Under each rear arm hangs a spinning-disc nozzle, and this is its lower housing, 4,000 a year. Measure down from its joint with the plastic shell above, on the motor's axis.

The shell is 64 mm across there and takes three screws of 2.9 mm at 35 mm radius, at 60°, 180° and 300°. The motor is 35 mm across. Its lower face sits at 28 mm and has two M3 threads at 10 mm radius, square to the liquid channel. An 8 mm shaft leaves it downwards. The motor loses about 75 W and can't cool itself inside the shell.

Liquid, 8 L/min, leaves the shell 25 mm from the axis, at 0°, sealed by an O-ring of 8 × 1.5 mm. It must drop on to a disc whose upper face is 54 mm down, with ribs up to 51 mm. Rotor wash blows over the outside. The liquid is pesticide or fertiliser.

The motor's heat decides the material. This part touches the motor, the liquid and the rotor wash, so I make it the cooler and die-cast it in A380.

A sleeve surrounds the lowest 28 mm of the motor, with 0.1 mm of clearance at the foot and 0.6 at the top for draft. Conducting paste fills the gap. Three ribs, 3.2 mm thick, carry heat to the outer wall, and a solid block 15 mm wide carries it to the liquid channel. At 8 L/min the liquid warms by only about 0.1 K from 75 W, so it's a good sink. I expect the motor to run some 40 K above its surroundings, about 10 K of it across the coating described below, which needs testing.

The channel runs straight through and ends 42 mm down, 12 mm above the disc's face and 9 mm above its ribs. A recess 1.2 mm deep seats the O-ring. The motor stands on a 3 mm floor, with a skirt below it. Powder coat protects the outside from fertiliser, but it doesn't reach into a channel 42 mm long and only 6 to 7.5 mm wide, so with powder alone the liquid runs over bare alloy. The casting therefore first gets an electrophoretic dip coat of about 20 µm all over, the channel included: the bath enters at both ends, so the film need only reach 21 mm in. In the sleeve it leaves 0.08 mm of clearance at the foot, too little for powder as well, which goes on the outside only.

CAD program (CadQuery, mm):

```python
"""Nozzle base. The motor's cooler: its sleeve takes the heat through conducting paste, and gives it to the spray in the channel and to the downwash.
Z points up along the motor's axis, and its zero lies 134 mm above the joint with the shell.
Finish: electrophoretic dip coat, about 20 µm, all over and through the channel; then powder coat on the outside only."""

from math import cos, radians, sin, tan
import cadquery as cq

SHELL_FOOT = -134
MOTOR_FOOT = -162
BASE_FOOT = -176
CHANNEL_X = 25
SHELL_SCREW_R, SHELL_SCREW_ANGLES = 35, (60, 180, 300)


def slope(angle):
    return tan(radians(angle))


def polar(r, angle):
    return r * cos(radians(angle)), r * sin(radians(angle))


def pad(x0, x1, width, z0, z1, draft=0):
    """Extrudes a rectangle from z0 to z1; with draft it narrows towards z1."""
    return cq.Workplane("XY", origin=((x0 + x1) / 2, 0, z0)).rect(x1 - x0, width).extrude(z1 - z0, taper=draft)


def boss(d, z0, z1, draft=0, at=(0, 0)):
    """A round pad, d across at z0."""
    height = abs(z1 - z0)
    tip = d / 2 - height * slope(draft)
    return cq.Workplane(obj=cq.Solid.makeCone(d / 2, tip, height, cq.Vector(*at, z0), cq.Vector(0, 0, z1 - z0)))


SHELL_SCREWS = [polar(SHELL_SCREW_R, angle) for angle in SHELL_SCREW_ANGLES]
NOZZLE_FLOOR = 3
NOZZLE_MOTOR_D = 35
NOZZLE_MOTOR_SCREWS = [(0, -10), (0, 10)]

under, r = MOTOR_FOOT - NOZZLE_FLOOR, NOZZLE_MOTOR_D / 2
base = (
    cq.Workplane("XZ")
    .polyline([(5.6, MOTOR_FOOT), (r + 0.1, MOTOR_FOOT), (r + 0.6, SHELL_FOOT), (r + 2.4, SHELL_FOOT), (r + 3.2, MOTOR_FOOT), (29.2, MOTOR_FOOT),
               (30, SHELL_FOOT), (32, SHELL_FOOT), (31.3, BASE_FOOT), (29.8, BASE_FOOT), (29.4, under), (5.5, under)])
    .close()
    .revolve(360, (0, 0), (0, 1))
    # the two corners at the bottom of the groove
    .edges("%CIRCLE")
    .filter(lambda e: r + 3 < e.radius() < 29.3)
    .fillet(1)
)

rib = pad(r + 1.5, 31, 3.2, MOTOR_FOOT, SHELL_FOOT, 1.2)
for angle in (90, 180, 270):
    base = base.union(rib.rotate((0, 0, 0), (0, 0, 1), angle))
for at in SHELL_SCREWS:
    base = base.union(boss(8, SHELL_FOOT, SHELL_FOOT - NOZZLE_FLOOR, 1, at))
    base = base.cut(boss(3.4, SHELL_FOOT - NOZZLE_FLOOR, SHELL_FOOT, 1.5, at))

base = (
    base
    .union(pad(r + 0.3, 30.5, 15.2, MOTOR_FOOT, SHELL_FOOT, 1))
    .union(pad(CHANNEL_X - 5.5, 30.6, 11, under, BASE_FOOT, 1))
    .union(pad(30.6, 32.1, 7, SHELL_FOOT, SHELL_FOOT - NOZZLE_FLOOR, 1))  # the gate's land
    .cut(boss(7.5, SHELL_FOOT, BASE_FOOT, 1, (CHANNEL_X, 0)))
    .cut(boss(11.4, SHELL_FOOT, SHELL_FOOT - 1.2, 1, (CHANNEL_X, 0)))
)
for at in NOZZLE_MOTOR_SCREWS:
    base = base.cut(boss(3.5, MOTOR_FOOT, under, 1.5, at))

result = base
```
